Behind a die's punch holder, the punch heads push on this plate at every stroke, and it passes the force to a soft C45 shoe. Holder and plate outline: 140 x 310 mm. Positions are (x, y) from its centre.

- Punch heads bear within x ±12, y -41 to 115. The worst has 13 mm² and carries 3.1 kN, 180 times a minute or more.
- M8 x 50 screws grip 25 mm of shoe and thread into the 20 mm holder: (±58; 0, ±70, ±142).
- 8 mm dowels, which also place the plate: (±58; 50, -54).
- Shoulder bolts of 10 mm hang the stripper; their 16 mm heads land on this plate: (±37; 0, ±142).
- 16 mm guide pins pass at (±49; 120, -100), 18 mm springs at (±24; ±28, ±112), and a sliding 6 mm sensing pin at (8.5, 96).

Yearly need: 20.

The worst head presses with 3,100 / 13 = 240 MPa. Soft C45 has little in reserve against that at this stroke rate, and a punch that sinks in cuts short. So the plate is O1, hardened to 52 HRC and ground parallel, and it spreads the force before the shoe sees it.

I make it 10 mm thick. The screws then still have 50 - 25 - 10 = 15 mm of thread in the holder.

The area behind the punches stays solid except for one 6.8 mm hole for the sensing pin. The other holes only clear what passes: 9 mm for screws, 8.3 for dowels, 17 for pins and 18.5 for springs. The bolt holes are kept to 10.5 mm, so a ring nearly 3 mm wide remains under each 16 mm head. All holes are drilled before hardening, since none needs a fit.

CAD program (build123d, mm):

```python
"""Punch backing."""

from build123d import *

def pairs(x, *ys):
    """Places at -x and +x for each y."""
    return [(side * x, y) for y in ys for side in (-1, 1)]


CORE = {3: 2.5, 4: 3.3, 5: 4.2, 8: 6.8, 12: 10.2, 20: 18.5}
CLEAR = {3: 3.4, 4: 4.5, 8: 9}
BREAK = 0.3  # on the plates' edges
PLATE_W, PLATE_L = 140, 310
PUNCH_BACK_T = 10
PLATE_SCREWS, DOWELS = pairs(58, 142, 70, 0, -70, -142), pairs(58, 50, -54)
DOWEL_PASS = 8.3
PINS = pairs(49, 120, -100)
FEED = 8
CARRIER_X = 8.5
SENSE_Y = 12 * FEED
SENSOR = (CARRIER_X, SENSE_Y)
BOLTS = pairs(37, 142, 0, -142)
BOLT_HOLE = 10.5
PIN_HOLE = 17
SPRINGS = pairs(24, 112, 28, -28, -112)
PLUG_M = 20
ON_FLOOR = (Align.CENTER, Align.CENTER, Align.MIN)


def holes(places, d, z0, z1):
    with Locations(*[(x, y, min(z0, z1)) for x, y in places]):
        Cylinder(d / 2, abs(z1 - z0), align=ON_FLOOR, mode=Mode.SUBTRACT)


def plate_outline():
    with BuildSketch() as sketch:
        Rectangle(PLATE_W, PLATE_L)
        chamfer(sketch.vertices(), BREAK)
    return sketch.face()


def plate_blank(thickness):
    with BuildPart() as plate:
        extrude(plate_outline(), thickness)
        levels = plate.edges().group_by(Axis.Z)
        chamfer(levels[0] + levels[-1], BREAK)
    return plate.part


with BuildPart() as plate:
    add(plate_blank(PUNCH_BACK_T))
    holes(PLATE_SCREWS, CLEAR[8], 0, PUNCH_BACK_T)
    holes(DOWELS, DOWEL_PASS, 0, PUNCH_BACK_T)
    holes(BOLTS, BOLT_HOLE, 0, PUNCH_BACK_T)
    holes(PINS, PIN_HOLE, 0, PUNCH_BACK_T)
    holes(SPRINGS, CORE[PLUG_M], 0, PUNCH_BACK_T)
    holes([SENSOR], CORE[8], 0, PUNCH_BACK_T)

result = plate.part
```
